- Next-to-last gear of a toy car's gearbox: it takes the drive from a small pinion and passes it on to the output wheel, slower.
- It turns freely on a fixed 1.5 mm steel pin, greased, at about 620 rpm.
- Datum: the face of the gearbox's middle wall, along the pin.
- Output wheel: 34 teeth, profile shift −0.25, from 0.4 to 3.7 mm, 10.75 mm away.
- Driving pinion: 9 teeth, profile shift +0.25, from 4.5 to 7.3 mm, 8.5 mm away. A wheel on the same shaft begins at 7.3 mm and overlaps this gear.
- All teeth: module 0.5, 20°.
- The case carries a boss, 3.25 mm wide, round the pin; it ends at 6.9 mm.
- A 4.8 mm connecting pin, pushed into the case from outside until its collar seats, ends at 6.7 mm. Its axis is 7.4 mm from this gear's, so it overlaps the wheel.
- Stalled, the output needs 0.11 N m, which puts about 13 N on the teeth that drive it.
- 100,000 a year.

Both tooth counts follow from the distances: 2 × 8.5 / 0.5 − 9 = 25 for the wheel, and 2 × 10.75 / 0.5 − 34 = 9 for the pinion. Shifts of −0.25 and +0.25 cancel those of the mating gears and strengthen the small pinion's roots.

The wheel is 1.5 mm wide, from 4.8 to 6.3 mm. The pinion is 4.7 mm long and fills the way down to the middle wall, so the output wheel's 3.3 mm are all in mesh. With a form factor of about 0.27, the tooth sees 13 / (3.3 × 0.5 × 0.27) = 29 MPa. At 1.5 mm of width it would be 64, about where acetal yields.

A hub 0.3 mm high runs against the case's boss. The wheel's face then lies at 6.9 − 0.3 = 6.6 mm, which keeps it 0.1 mm off the connecting pin's tip, and the gate on that face off the next wheel. The bore is 1.6 mm, chamfered at both ends so that the gear drops onto its pin.

Acetal suits steel pins and grease. Wheel and pinion are injection moulded as one piece, so no joint between them can slip.

CAD program (build123d, mm):

```python
"""Final cluster gear. z = 0 is the wheel's inner face, 4.8 mm from the gearbox's middle wall; +z points away from that wall."""

from math import acos, cos, pi, radians, sin, tan
from build123d import *

END_PLAY = 0.1  # the lead-in's cone runs on this far into the bore
DRAFT = 1
PRESSURE_ANGLE = 20
EASE = 0.3  # lead-in of small bores and pegs
MODULE = 0.5
BACKLASH = 0.12
SHIFT = 0.25
WHEEL_TEETH = 25
PINION_TEETH = 9
CLUSTER_WHEEL_W = 1.5
CLUSTER_HUB_H = 0.3  # it runs on the case's boss, and keeps the wheel's face off the connecting pin's tip and its gate's stub off the next wheel
FINAL_PINION_W = 4.7
GEAR_PIN = (1.5, 30)  # diameter and length of the steel pin that the gear turns on
GEAR_PLAY = 0.1  # in the gears' bores and journals: taken up, it leaves a contact ratio of 1.2
GEAR_BOSS_D = 3.25


def discs(diameter, *centres):
    with BuildSketch() as outline:
        with Locations(*centres or [(0, 0)]):
            Circle(diameter / 2)
    return outline.sketch


def straight(outline, start, end, plane=Plane.XY):
    """An outline drawn out along the plane's normal."""
    with BuildPart() as part:
        with BuildSketch(plane.offset(min(start, end))):
            add(outline)
        extrude(amount=abs(end - start))
    return part.part


def drafted(outline, start, end, angle=DRAFT):
    """An outline drawn out along z, narrowing from start to end; a negative angle widens it."""
    base = Plane((0, 0, start), z_dir=(0, 0, end - start))
    with BuildPart() as part:
        for face in outline.faces():
            with BuildPart():
                prism = add(straight(face, start, end))
                draft(prism.faces().filter_by(Plane.XY, reverse=True), base, angle)
    return part.part


def lead_in(diameter, centre, z, way):
    """The chamfer at the mouth of a bore along z; way points out of the bore."""
    with BuildPart() as cone:
        with Locations(Plane((*centre, z), z_dir=(0, 0, -way))):
            Cone(diameter / 2 + EASE, diameter / 2 - END_PLAY, EASE + END_PLAY, align=(Align.CENTER, Align.CENTER, Align.MIN))
    return cone.part


def teeth(module, count, backlash, shift=0.0, addendum=1.0):
    """Outline of an involute spur gear, with a tooth on +x."""
    pitch_r, angle = module * count / 2, radians(PRESSURE_ANGLE)
    base_r, tip_r, root_r = pitch_r * cos(angle), pitch_r + module * (addendum + shift), pitch_r - module * (1.25 - shift)
    thickness = module * (pi / 2 + 2 * shift * tan(angle)) - backlash / 2

    def point(tooth, flank, r):
        slope = acos(min(base_r / r, 1))
        turn = 2 * pi * tooth / count + flank * (thickness / 2 / pitch_r + tan(angle) - angle - tan(slope) + slope)
        return r * cos(turn), r * sin(turn)

    foot_r = max(base_r, root_r)
    radii = (foot_r, 0.6 * foot_r + 0.4 * tip_r, tip_r)
    with BuildSketch() as outline:
        with BuildLine():
            for k in range(count):
                for flank in (-1, 1):
                    ThreePointArc(*[point(k, flank, r) for r in radii])
                    if foot_r > root_r:
                        Line(point(k, flank, root_r), point(k, flank, foot_r))
                RadiusArc(point(k, -1, tip_r), point(k, 1, tip_r), -tip_r)
                RadiusArc(point(k, 1, root_r), point(k + 1, -1, root_r), -root_r)
        make_face()
    return outline.sketch


def fine_teeth(count, shift):
    return teeth(MODULE, count, BACKLASH, shift)


pinion_width = FINAL_PINION_W

bore, top = GEAR_PIN[0] + GEAR_PLAY, CLUSTER_WHEEL_W + CLUSTER_HUB_H
with BuildPart() as gear:
    extrude(fine_teeth(WHEEL_TEETH, -SHIFT), CLUSTER_WHEEL_W)
    add(drafted(discs(GEAR_BOSS_D), CLUSTER_WHEEL_W, top))
    extrude(fine_teeth(PINION_TEETH, SHIFT), -pinion_width)
    Hole(bore / 2)
    add([lead_in(bore, (0, 0), top, 1), lead_in(bore, (0, 0), -pinion_width, -1)], mode=Mode.SUBTRACT)

result = gear.part
```
